Eight 3 mm thick upright ribs meet over a drone's lidar and need tying together at their heads. They stand 27° to each side of the four main axes. Heights count from the guard's top face: each rib's head reaches in to radius 40 and up to height 133, with a 2.5 mm cross hole at radius 43, height 129. The lidar's dome is 44 mm across, ends at height 111.6 and sees all round and up to 52° above level, so the part should hide as little as possible. If the drone lands upside down, its 24 N rest here. The ring must come off for service. One is fitted to each of 40 drones a year.

Anything here stands in the lidar's upper view, so the ring is a flat band, 5 mm high and 7 mm wide, from 79 to 93 mm across. Only at the ribs does it go deeper, with a 5 mm lug under the band.

Each lug has a 3.2 mm slot, open below with a sloped mouth, so the ring drops over all eight heads at once. The slot ends 2.25 mm up inside the band, where the rib's head bears. An overturned drone therefore rests on the ribs' ends and not on the screws.

A 2.2 x 13 mm tapping screw crosses each rib. Its head sits in the wider gap between ribs, where a driver has room, and its tip bites in the longer side of the lug.

PA12 holds such screws well. Sintering the ring flat keeps it round and makes slots and lugs in one piece.

CAD program (CadQuery, mm):

```python
"""Top ring. A flat band, which hides little from the lidar, with a lug under it for each rib. z = 0 is the band's underside, 131 above the guard's top face."""

import cadquery as cq

TAPPING_HOLE = 2.5
TAPPING_PILOT = 1.7
TAPPING_SEAT = 4.6
RIB_ANGLE = 27
RIB_DEPTH = 8.5
RIB_SLOT = 3.2
RIB_HEAD = (44.5, 129)
TOP_RING_R, TOP_RING_BORE_R, TOP_RING_Z, TOP_RING_H = 46.5, 39.5, 131, 5
RING_SCREW_R, RING_SCREW_SEAT, RING_SCREW_L, RING_LUG_H = 43, 4, 13, 5
RIB_WAYS = [side + hand * RIB_ANGLE for side in (0, 90, 180, 270) for hand in (1, -1)]
RIB_HANDS = (1, -1) * 4  # 1 where the narrower gap between ribs lies anticlockwise of the rib


def rod(diameter, y0, y1):
    """A rod along y, on the axis of the cross screw."""
    return (
        cq.Workplane("XZ", origin=(0, y0, 0))
        .center(RING_SCREW_R, screw_z)
        .circle(diameter / 2)
        .extrude(y0 - y1)
    )


screw_z, tip = RIB_HEAD[1] - TOP_RING_Z, RING_SCREW_L - RING_SCREW_SEAT + 1
places = list(zip(RIB_WAYS, RIB_HANDS))

ring = cq.Workplane("XY").circle(TOP_RING_R).extrude(TOP_RING_H)
for way, hand in places:  # a lug for each rib
    lug = (
        cq.Workplane("XY")
        .box(10, tip + RING_SCREW_SEAT, RING_LUG_H, centered=(True, True, False))
        .translate((RING_SCREW_R, hand * (tip - RING_SCREW_SEAT) / 2, -RING_LUG_H))
    )
    ring = ring.union(lug.rotate((0, 0, 0), (0, 0, 1), way))

envelope = cq.Workplane("XY", origin=(0, 0, -RING_LUG_H))
ring = ring.intersect(envelope.circle(TOP_RING_R).extrude(RING_LUG_H + TOP_RING_H))
ring = ring.cut(envelope.circle(TOP_RING_BORE_R).extrude(RING_LUG_H + TOP_RING_H))
ring = ring.faces(">Z").edges().fillet(0.8)

slot = (
    cq.Workplane("XY")
    .box(10, RIB_SLOT, RING_LUG_H + RIB_DEPTH / 2, centered=(True, True, False))
    .translate((RING_SCREW_R, 0, screw_z - RING_LUG_H))
)
lead_in = (
    cq.Workplane("XY")
    .box(10, 4.4, 4.4)
    .rotate((0, 0, 0), (1, 0, 0), 45)
    .translate((RING_SCREW_R, 0, -RING_LUG_H - 1))
)
for way, hand in places:  # a slot and a cross screw for each rib
    cutter = (
        slot.union(lead_in)
        .union(rod(TAPPING_PILOT, 0, hand * tip))
        .union(rod(TAPPING_HOLE, -hand * RING_SCREW_SEAT, 0))
        .union(rod(TAPPING_SEAT, -hand * 30, -hand * RING_SCREW_SEAT))
    )
    ring = ring.cut(cutter.rotate((0, 0, 0), (0, 0, 1), way))

result = ring
```
